Close the rear of a small gimbal camera. Its tilt axis runs crosswise through the middle of the case; take that as datum, with distances rearward.

The case ends at 7.0 mm. There it is 20.7 mm wide and 16.5 mm high outside with 1.4 mm corners, and 15.5 x 14.5 mm inside. A sensor board ends at 5.8 mm. Behind it sits a gyro board, 9 mm square, with its rear face at 6.6 mm and soldered wires up to 7.4 mm. Nothing may press on them, since the gyro steers the gimbal.

The camera tilts from 110 degrees down to 35 up inside a bracket, whose cross-piece is 12.0 mm from the axis. Keep everything within 11.6 mm of the axis. There is no load beyond handling. The part must be light and keep dust out. One million a year.

The bracket decides the shape. A square back 9 mm behind the axis and 8.25 mm high would reach √(9² + 8.25²) = 12.2 mm, and hit the cross-piece as the camera tilts. So the edges slope: the rim is full height only to 7.8 mm, and the back narrows to 12.5 mm high at 9 mm. The farthest edge is then 11.3 mm from the axis and passes with 0.7 mm to spare.

Inside, the lid is hollow as far as 8.0 mm. That leaves about 0.6 mm behind the gyro's wires and a rear wall of 1 mm.

A low frame reaches 0.7 mm into the case, with about 0.1 mm of play all round. It centres the lid. The bond runs unbroken round the rim outside the frame, and keeps dust out. Screws would need bosses where the boards are.

The lid is moulded in glass-filled nylon. The hollow is drafted by 3 degrees, so it leaves the core easily.

The model, in CadQuery:

```python
"""Camera back."""

import cadquery as cq


WALL = 1.0
GLUE = 0.03
CAMERA = [(-9.3, 9, 6, 3), (-7, 9.7, 7.1, 2.6), (-4, 10.15, 7.85, 1.9), (0, 10.28, 8.15, 1.4), (7, 10.36, 8.25, 1.4)]  # x, half width, half height, corner
CAMERA_SIDE, CAMERA_BACK = 2.6, 9.0


def rect(half_width, half_height, radius):
    """A centred rectangle with rounded corners."""
    return cq.Sketch().rect(2 * half_width, 2 * half_height).vertices().fillet(radius)


x, w, h, r = CAMERA[-1]

back = (
    cq.Workplane("YZ", origin=(x + GLUE, 0, 0))
    .placeSketch(
        rect(w, h, r + 0.1),
        rect(w - 0.1, h - 0.1, r).moved(cq.Location((0, 0, 0.8 - GLUE))),
        rect(w - 1.4, h - 2, 1.5).moved(cq.Location((0, 0, CAMERA_BACK - x - GLUE))),
    )
    .loft(ruled=True)
)
lip = (
    cq.Workplane("YZ", origin=(x - 0.7, 0, 0))
    .placeSketch(rect(w - CAMERA_SIDE - 0.1, h - 1.1, 0.6))
    .extrude(0.8)
)
pocket = (
    cq.Workplane("YZ", origin=(x - 1, 0, 0))
    .placeSketch(rect(w - CAMERA_SIDE - 1.1, h - 2.2, 0.6))
    .extrude(CAMERA_BACK - WALL - (x - 1), taper=3)
)

result = back.union(lip).cut(pocket)
```
